This block carries one finger of a prosthetic hand with its drive. From the knuckle's axis, y points to the back of the hand and z to the fingertip, in mm. The hinge turns in two bushes, 4.5 outside with 0.4 flanges, between finger cheeks 10.24 apart. Two bars, 3.6 apart, pivot on a 2 mm pin at y 3.5, z 6.3. The straight finger rests at z 1, behind y 5, with up to 1,450 N. A round nut of 6.92 with a neck 5.4 wide to the front slides 17 along a screw at y −6.9. The screw has an 8 x 3 bearing, and pulls a 12 mm thrust bearing up against z −49.2 with 860 N. A 12 mm motor, 32.5 long with a 4 mm pilot, lies at y 2.7, seated at z −45. The frame is at y 9. Neighbours leave 16 of width. Make 2,000 a year.

Bearing seat and nut guide must share one axis, so I bore both into a solid 7075 block from its two ends and mill the sides afterwards. Hard anodising gives the nut a hard track.

The guide is a 7 mm bore, cut through from front to back by a 5.5 slot. The slot is narrower than the bore, so the two rails that remain hold the nut in while its neck passes.

The upper part is 9.2 wide; with both bush flanges it makes 10.0 between the cheeks. At the foot the block widens to 13 for the motor's screws, and is 4.2 thick. The thrust washer bears there on about 55 mm², so 860 N gives 16 MPa. The pilot's hole is open to the back, so that the motor slides in from there.

Pads 13 wide broaden the stop under the straight finger. A lug 3.4 wide fits between the bars. The wall round the bushes and the web above the bearing are only about 1 mm thick.

The part in build123d (millimetres):

```python
"""Knuckle housing."""

import math
from build123d import *

PITCH = {1.6: 0.35, 2: 0.4, 2.5: 0.45, 3: 0.5, 4: 0.7, 6: 0.5, 8: 0.75}
CLEAR = {1.6: 1.8, 2: 2.2, 2.2: 2.5, 2.5: 2.7, 3: 3.4}
CAP_HEAD = {1.6: (3, 1.5), 2: (3.8, 1.5), 2.5: (4.5, 2)}  # ISO 4762: head, key
THREAD_DEPTH = {1.6: 3.6, 2: 4.2, 2.5: 5.6, 3: 7.6}  # blind threads
LINK_D = 2
RUN = 0.03
LEAD_IN = 0.3
SEAM = 0.1  # between the open finger's slider and the stop screw's head, as drawn
FAR = 150
BAR_ROOT = (3.5, 6.3)
NUT_PIN_Z = -12
SCREW_Y, DRIVE_Z = -6.9, -45
LUG_HALF = 1.7
LUG_R = 2.3
HOUSING_HALF, BARREL_R, HOUSING_BACK, HEAD_Z, STOP_Z = 4.6, 3.3, 9, -11.5, 1
RAIL_FRONT, RAIL_BACK, RAIL_GAP, RAIL_TOP = -10, -3.5, 5.5, (-12, -4)
GUIDE_D, COLLAR_ROOM, HEAD_SCREW_Z, BLOCK_SCREW_X = 7, (6.8, 0.8), -8.3, 4.3
SLIDER_TOP = 2.8
BUSH_OD = 4.5
STOP_Y, STOP_PAD = 5, (5.3, 7.8, -2.5)  # where the back stop's lands begin, and the pads that widen them (front, back, foot): 16 mm2, and 90 MPa with 8 kg on the fingertip
MODULE = 0.4
FINGER_TEETH = (16, 32)
CENTRES = MODULE * sum(FINGER_TEETH) / 2
BLOCK_T, BLOCK_HALF, BLOCK_FRONT = 4.2, 6.5, -6.3
BEARING_D, BEARING_W = 8, 3
FINGER_BEARING = (4, 5, 7.2)
THRUST_WASHER = 1
FINGER_WEB = 1
FINGER_WEB_BORE = 5.5
FINGER_COLLAR = 6.4  # bears on the housing's web when the finger is pushed shut: 32 MPa with 8 kg on the middle joint
FINGER_STUD = 3
FINGER_LEAD = (30.5, FINGER_WEB + BEARING_W - BLOCK_T, -BLOCK_T - THRUST_WASHER, FINGER_COLLAR, FINGER_BEARING[0], FINGER_STUD)  # z of top, collar and the wheel's shoulder; collar, journal and stud across
MOTOR_PILOT = 4
MOTOR_SCREW_X = 4.75
X, Y, Z = Vector(1, 0, 0), Vector(0, 1, 0), Vector(0, 0, 1)
CUT = Mode.SUBTRACT


def spot(frame, x=0, y=0, z=0):
    return (frame * Pos(x, y, z)).position


def side(x=0):
    """Sketch plane for (y, z); it extrudes toward +x."""
    return Plane.YZ.offset(x)


def front(y=0):
    """Sketch plane for (x, z); it extrudes toward -y."""
    return Plane.XZ.offset(-y)


def level(z=0):
    return Plane.XY.offset(z)


def sheet(edges):
    face = Face(Wire(edges))
    return face if face.normal_at().Z > 0 else -face


def belt(discs):
    """The face inside a belt that runs anticlockwise round discs; a negative radius presses in from outside."""
    runs = []
    for (ax, ay, ar), (bx, by, br) in zip(discs, discs[1:] + discs[:1]):
        heading = math.atan2(by - ay, bx - ax) + math.asin((ar - br) / math.hypot(bx - ax, by - ay))
        out = Vector(math.sin(heading), -math.cos(heading))
        runs.append((Vector(ax, ay) + out * ar, Vector(bx, by) + out * br))
    edges = []
    for (a, b), (c, _) in zip(runs, runs[1:] + runs[:1]):
        edges.append(Edge.make_line(a, b))
        if (c - b).length > 1e-6:
            edges.append(Edge.make_tangent_arc(b, b - a, c))
    return sheet(edges)


def profile(corners):
    """A polygon, rounded at the corners that give a radius."""
    discs = []
    for k, corner in enumerate(corners):
        at = Vector(*corner[:2])
        a, b = ((Vector(*corners[i % len(corners)][:2]) - at).normalized() for i in (k - 1, k + 1))
        r = corner[2] if len(corner) > 2 else 0
        centre = at + (a + b).normalized() * (r / math.sin(math.acos(a.dot(b)) / 2)) if r else at
        discs.append((centre.X, centre.Y, math.copysign(r, b.cross(a).Z)))
    return belt(discs)


def panel(a0, a1, b0, b1, r=0):
    return profile([(a0, b0, r), (a1, b0, r), (a1, b1, r), (a0, b1, r)])


def drill(at, along, d, depth, mouth=0, blind=False):
    """A hole from a face, countersunk to the mouth's diameter; a blind one ends in the drill's point."""
    rim = [(mouth / 2, 0), (d / 2, (mouth - d) / 2)] if mouth else [(d / 2, 0)]
    section = Plane.XZ * profile([(0, 0), *rim, (d / 2, depth), (0, depth + 0.3 * d * blind)])
    add(Plane(at, z_dir=along) * Solid.revolve(section, 360, Axis.Z), mode=CUT)


def tap(at, along, d, depth):
    """A blind thread, with its core hole two pitches deeper."""
    drill(at, along, d, depth)
    drill(at, along, d - PITCH[d], depth + 2 * PITCH[d], blind=True)


def drive_block_holes(at, thick, bore):
    """Bearing seat, motor pilot and screw holes of a drive block."""
    drill(spot(at, 0, 0, -thick), Z, BEARING_D, BEARING_W, BEARING_D + 2 * LEAD_IN)
    drill(spot(at, 0, 0, -thick), Z, bore, thick)
    drill(spot(at, 0, CENTRES, -thick), Z, MOTOR_PILOT + RUN, thick)
    for x in (-MOTOR_SCREW_X, MOTOR_SCREW_X):
        drill(spot(at, x, CENTRES, -thick), Z, CLEAR[1.6], thick)


HOUSING_SCREWS = [(0, HEAD_SCREW_Z), (BLOCK_SCREW_X, DRIVE_Z - BLOCK_T / 2)]
MOTOR_Y, WEB_Z = SCREW_Y + CENTRES, DRIVE_Z + FINGER_LEAD[1]
STOP_SCREW = (0, -BARREL_R, NUT_PIN_Z + SLIDER_TOP + SEAM + CAP_HEAD[2][0] / 2)  # the open finger's slider homes on its head

foot = DRIVE_Z - BLOCK_T
flank = [(RAIL_FRONT, DRIVE_Z, 0), (RAIL_BACK, DRIVE_Z, 0), (RAIL_BACK, HEAD_Z, 0), (HOUSING_BACK, HEAD_Z, 0), (HOUSING_BACK, STOP_Z, 0), (STOP_Y, STOP_Z + 1.2, -1.2),
         (0, 0, BARREL_R), (-BARREL_R - 2, RAIL_TOP[1] + 1, -2), (RAIL_FRONT, RAIL_TOP[0], 0)]
with BuildPart() as housing:
    extrude(side() * panel(SCREW_Y + BLOCK_FRONT, HOUSING_BACK, foot, DRIVE_Z), BLOCK_HALF, both=True)
    extrude(side() * belt(flank), HOUSING_HALF, both=True)
    extrude(side() * panel(*STOP_PAD, STOP_Z), BLOCK_HALF, both=True)
    extrude(side() * belt([(*BAR_ROOT, LUG_R), (-1, 2, 0), (HOUSING_BACK, 0, 0), (HOUSING_BACK, STOP_Z, 0), (HOUSING_BACK - 1, STOP_Z + 2, -2)]), LUG_HALF, both=True)
    extrude(front(-BARREL_R) * panel(-RAIL_GAP / 2, RAIL_GAP / 2, DRIVE_Z, 0), FAR, mode=CUT)
    drill((0, SCREW_Y, WEB_Z), Z, COLLAR_ROOM[0], -DRIVE_Z)
    drill((0, SCREW_Y, WEB_Z + COLLAR_ROOM[1]), Z, GUIDE_D, -DRIVE_Z)  # the rails guide the slider
    drive_block_holes(Pos(0, SCREW_Y, DRIVE_Z), BLOCK_T, FINGER_WEB_BORE)
    for way in (-1, 1):
        drill((way * HOUSING_HALF, 0, 0), -X * way, BUSH_OD, HOUSING_HALF, BUSH_OD + 2 * LEAD_IN)
    drill((-LUG_HALF, *BAR_ROOT), X, LINK_D + RUN, 2 * LUG_HALF)
    tap(STOP_SCREW, Y, 2, THREAD_DEPTH[2] + PITCH[2])
    slot = (MOTOR_PILOT + RUN) / 2  # the motor slides in from the back
    extrude(level(foot) * panel(-slot, slot, MOTOR_Y, FAR), BLOCK_T, mode=CUT)
    for x, z in HOUSING_SCREWS:
        tap((x, HOUSING_BACK, z), -Y, 2, THREAD_DEPTH[2])

result = housing.part
```
